- Side panel for the front of a wall cabinet. One part must serve left and right; 6,000 a year.
- Datum: outside front edge at mid-height; distances run inboard, back, and up or down.
- Roof and floor plates: inner faces 461.4 mm apart. Their flanges lie outside this panel, each with an M4 screw 19 back, 221.5 up or down, which needs a thread here.
- Rear tub: outer face 1.6 inboard, from 147 back. M4 screws go into it 158 back, ±101. A 4 mm hole in its roof and one in its floor, 10 inboard and 155 back, serve to line it up with this panel.
- Equipment rail: on the inner face, M4 screws 70 back, ±197.5, movable at least 25 mm each way.
- Door: two push-in buffers with 5 mm necks on the front face, 17 inboard, ±180. The lock's cam swings in behind that face, its tip 15 inboard, and needs 5 mm of lap.
- Gear panels pass 28 inboard.
- Load: up to 54 N from each rail screw, mostly down.
- Earth: all the M4 screws bond this panel to its neighbours. The rail and rear screws do so through toothed washers 8 mm across that sit on bare metal under their heads, the roof and floor screws through their threads in this panel.

One bent panel can carry the rail, stop the door and catch the lock. I use 0.8 mm DC01 steel, punched, folded and powder coated. Round the rail and rear screw holes the outside is masked, 9 mm across, to leave bare metal for the toothed washers. Everything is symmetrical about mid-height, so the panel turned over is the other side.

The front flange is 26 mm wide. That gives the cam 11 mm of lap and stays 2 mm clear of passing gear panels. The end flanges, 22 mm wide, lie inside roof and floor. Their ears are folded behind the front flange and are spot welded there, which closes the corners.

Three rail holes at each end, 32 mm apart, give three depths. At 54 N a screw, bearing in the sheet is only 54 / (4 × 0.8) = 17 MPa. Weld nuts take the roof and floor screws. Their threads are plugged during coating, so that they stay bare and earth the roof and floor. At the two rear screws I press pads 0.6 mm inward. They bring the panel to 0.2 mm from the tub, room for two coats, and their slopes lead the tub in.

The model, in CadQuery:

```python
"""Side. Origin: middle of the outside front corner. Turned over, it is the other side.

The constants give x from the cabinet's middle and y from its front, 21 mm before this origin.
"""

import math

import cadquery as cq

WIDTH = 312
HEIGHT = 463
T = 0.8  # panel sheet; every inside bend radius is one thickness
COAT = 0.1  # room for the powder coat on each face of a screwed lap
RELIEF = 3  # corner relief, from the outside corner
SMALL_HOLE = 4
SCREW_HOLE = 5
SCREW_Z = 10  # roof and floor screws, from the cabinet's top and bottom
NUT_HOLE = 6
LINE_UP = (145, 176)  # x, y of the holes that line a side up with the back
SIDE_X, SIDE_H = WIDTH / 2 - T - 2 * COAT, HEIGHT - 2 * T - 4 * COAT
SIDE_Y, SIDE_END, FRONT_FLANGE, END_FLANGE = 21, 189, 26, 22
EAR_L = 26  # room for two spot welds
LAP_Y, LAP_PITCH = 179, 202  # screws into the back
PAD_D, PAD_H = 10, 0.6  # they sit in pads, whose slopes lead the back in
BUFFER_X = 138
BUFFER_PITCH = 360
BUFFER_HOLE = 5
TRAY_SCREW_Y = 40
RAIL_SCREW_Y, RAIL_SCREW_PITCH, RAIL_STEP = 91, 395, 32  # a step forward or back sets the depth


def bent(plane, corner, dx, dy, depth, t=T):
    """Sheet with one bend; its legs run dx and dy from the outside corner."""
    sx, sy = math.copysign(t, dx), math.copysign(t, dy)
    return (
        cq.Workplane(plane, origin=corner)
        .moveTo(dx, 0)
        .lineTo(2 * sx, 0)
        .tangentArcPoint((0, 2 * sy), relative=False)
        .lineTo(0, dy)
        .lineTo(sx, dy)
        .lineTo(sx, 2 * sy)
        .tangentArcPoint((2 * sx, sy), relative=False)
        .lineTo(dx, sy)
        .close()
        .extrude(depth)
    )


def pad(x):
    """Cone of a pad, from x inward."""
    return cq.Workplane(
        obj=cq.Solid.makeCone(
            PAD_D / 2 + PAD_H,
            PAD_D / 2,
            PAD_H,
            pnt=cq.Vector(x, LAP_Y - SIDE_Y, LAP_PITCH / 2),
            dir=cq.Vector(-1, 0, 0),
        )
    )


length, z = SIDE_END - SIDE_Y, SIDE_H / 2

# wall and front flange
side = bent("XY", (0, 0, 0), -FRONT_FLANGE, length, z - RELIEF)
# end flange, inside the roof
side = side.union(bent("XZ", (0, length, z), -END_FLANGE, -z, length - RELIEF))
# its ear, spot welded behind the front flange
side = side.union(bent("YZ", (-END_FLANGE, T, z), RELIEF - T, -EAR_L, END_FLANGE - RELIEF))
# pad, pressed inward
side = side.union(pad(-T)).cut(pad(0))

screw_holes = (
    cq.Workplane("YZ")
    .pushPoints(
        [(RAIL_SCREW_Y - SIDE_Y + step, RAIL_SCREW_PITCH / 2) for step in (-RAIL_STEP, 0, RAIL_STEP)]
        + [(LAP_Y - SIDE_Y, LAP_PITCH / 2)]
    )
    .circle(SCREW_HOLE / 2)
    .extrude(-T - PAD_H)
)
nut_hole = (
    cq.Workplane("YZ")
    .center(TRAY_SCREW_Y - SIDE_Y, HEIGHT / 2 - SCREW_Z)
    .circle(NUT_HOLE / 2)
    .extrude(-T - PAD_H)
)
buffer_hole = (
    cq.Workplane("XZ")
    .center(BUFFER_X - SIDE_X, BUFFER_PITCH / 2)
    .circle(BUFFER_HOLE / 2)
    .extrude(-T)
)
line_up_hole = (
    cq.Workplane("XY", origin=(LINE_UP[0] - SIDE_X, LINE_UP[1] - SIDE_Y, z))
    .circle(SMALL_HOLE / 2)
    .extrude(-T)
)
side = side.cut(screw_holes).cut(nut_hole).cut(buffer_hole).cut(line_up_hole)

result = side.mirror("XY", union=True)
```
